Design the central conductor of an oil-filled transformer's bushing, for 2000 A and 6,000 pieces a year. Heights are from the face where the winding's lug lies flat against a brass block. The block is threaded M42 x 3 up to 20 mm, then has a 42.2 mm guide socket up to 28 mm, and the conductor is soldered in. Two porcelains with 45 mm bores surround it. A rubber ring seals on it anywhere between 130 and 158.5 mm, and is slipped on from above. An M42 x 3 nut works from 162 mm upwards and pulls with 20 kN; a terminal with the same thread grips it from 215 to about 294 mm. Busbars push sideways with 1000 N at 365 mm.

Copper ETP at 42 mm diameter carries 1.44 A/mm², and about 1.75 at the thread root. The worst stress is at the root just above the block's thread: 1000 N × 343 mm on a 38.3 mm core gives 62 MPa, and the 20 kN pull adds 17. Annealed copper would yield at that, so the bar is drawn half hard and soft solder keeps it so.

It is turned from bar to one diameter throughout, so everything slides on from above. The lower end stops 1 mm above the lug face, and its thread runs out inside the socket. The upper thread starts at 159 mm, above the ring's highest place and below the nut's lowest. Between them the shank stays plain and is fine-turned for the seal. Both ends have 2 mm chamfers, and the foot has a centre hole to support the long bar in the lathe.

The part in CadQuery (millimetres):

```python
"""Stem."""

from math import radians, tan
import cadquery as cq

STEM_D = 42
STEM_TOP = 294
STEM_CHAMFER = 2
FOOT_INSET = 1
CENTRE_DEPTH = 4  # 60 degree centre hole in the foot

r = STEM_D / 2

result = (
    cq.Workplane("XZ")
    .polyline([
        (0, FOOT_INSET + CENTRE_DEPTH),
        (CENTRE_DEPTH * tan(radians(30)), FOOT_INSET),
        (r - STEM_CHAMFER, FOOT_INSET),
        (r, FOOT_INSET + STEM_CHAMFER),
        (r, STEM_TOP - STEM_CHAMFER),
        (r - STEM_CHAMFER, STEM_TOP),
        (0, STEM_TOP),
    ])
    .close()
    .revolve(360, (0, 0, 0), (0, 1, 0))
)
```
